Four motor driver chips on a printer's control board need a common heat sink; one per machine, 1,500 a year.

The chips lie in a straight row at 18 mm pitch. Each is 5 x 5 mm and stands 0.9 mm off the board. The sink is held only by thermal adhesive tape, 0.3 mm thick, and the board hangs with its parts downward, so keep the sink light. The chips give off at most 5 W together, part of which goes into the board. There is no fan at this place. A row of motor plugs runs parallel to the chips, its centre line 15.5 mm from theirs, and fingers must still reach them.

The chips are in line, so one constant section serves all four: a finned 6063 aluminium profile, sawn to length, with nothing else to machine.

The row measures 3 × 18 + 5 = 59 mm. At 66 mm the sink covers it with 3.5 mm to spare at each end, so it needn't be placed exactly.

It is 10 mm wide, which leaves 10.5 mm from its side to the plugs' centre line. The base is 2 mm thick and spreads heat from the 5 mm chips across the width. Four fins, 1.3 mm thick with 1.6 mm gaps, bring the height to 8 mm. The finned side has about 62 mm of outline, or 41 cm² over the length, against 1 cm² of bare chip tops.

The sink weighs about 9 g, little for the tape to hold. Chip temperature in still air is to be tested.

The part in CadQuery (millimetres):

```python
"""Driver sink."""

import cadquery as cq

DRIVER_SINK = (10, 66, 8)
DRIVER_SINK_BASE = 2
DRIVER_FINS = 4
DRIVER_FIN = 1.3

width, length, height = DRIVER_SINK

base = (
    cq.Workplane("XY")
    .center(0, DRIVER_SINK_BASE / 2)
    .rect(width, DRIVER_SINK_BASE)
    .extrude(length / 2, both=True)
)
fins = (
    cq.Workplane("XY")
    .center(0, height / 2)
    .rarray((width - DRIVER_FIN) / (DRIVER_FINS - 1), 1, DRIVER_FINS, 1)
    .rect(DRIVER_FIN, height)
    .extrude(length / 2, both=True)
)

result = base.union(fins)
```
